In a breaker's switching mechanism, the handle's crank must push a pivoting latch through a small link. Sideways distances run from the pole's mid-plane: the crank has a hole of 1.64 mm from 4.4 to 11 mm, and the latch is a plate from 0.6 to 2.1 mm with a 1.7 mm hole. The hole axes are parallel and 8.35 mm apart. Beyond the latch, a groove 2.3 mm wide in the contact carrier runs from 0.4 to -0.7 mm and is free for the link's end. The link carries 20 N in compression over 20,000 operations, and can't be reached after assembly; 180,000 are needed a year.

A single bent wire does the job of a bar and two pins. It is 1.5 mm stainless steel 304, bent to a Z with an 8.35 mm middle.

The middle runs 3.25 mm from the mid-plane, between crank and latch, with 0.4 mm free on each side. One leg is 7.75 mm long and fills the crank's long hole, which keeps the link square. The other is 3.65 mm long; it passes through the latch and 0.8 mm into the groove. With a neighbour on each side the wire can't work out, so it needs no clip.

The load acts halfway through the latch, at 1.35 mm, and the crank holds the wire only from 4.4 mm on, so the wire is bent most where it enters the crank: 20 x (4.4 - 1.35) = 61 N mm, or 184 MPa in the 1.5 mm wire. Soft 304 yields at about 210 MPa, and the cold bend beside this place hardens it. The bends have an inside radius of 0.75 mm.

CAD program (build123d, mm):

```python
"""Link. Its x = 0 is the centre line of the middle, 3.25 mm from the pole's mid-plane; the crank's leg points to +x."""

from math import cos, dist, radians, sin
from build123d import *

TOGGLE = (-20, 67.3)
SHAFT = (0, 56)
SWING = 16.5
CRANK = 8.8
CRANK_ANGLE = -15.2
CRANK_X = 11
LINK_D = 1.5
LATCH_EYE = (-13.5, -3)
LATCH_X = (0.6, 2.1)
DISC_X = 4.4


def turned(point, angle, about=(0, 0)):
    """A point of a piece that is turned by angle and has its pivot at about."""
    c, s = cos(radians(angle)), sin(radians(angle))
    return about[0] + point[0] * c - point[1] * s, about[1] + point[0] * s + point[1] * c


CRANK_PIN, LATCH_PIN = turned((CRANK, 0), CRANK_ANGLE, TOGGLE), turned(LATCH_EYE, -SWING, SHAFT)
LINK_X, LINK_L = (LATCH_X[1] + DISC_X) / 2, dist(CRANK_PIN, LATCH_PIN)
LINK_LEGS = (CRANK_X - LINK_X, LINK_X - LATCH_X[0] + 1)


def side(x=0):
    return Plane.YZ.offset(x)


with BuildPart() as link:
    with BuildLine():
        FilletPolyline((LINK_LEGS[0], 0), (0, 0), (0, LINK_L), (-LINK_LEGS[1], LINK_L), radius=LINK_D)
    with BuildSketch(side(LINK_LEGS[0])):
        Circle(LINK_D / 2)
    sweep()

result = link.part
```
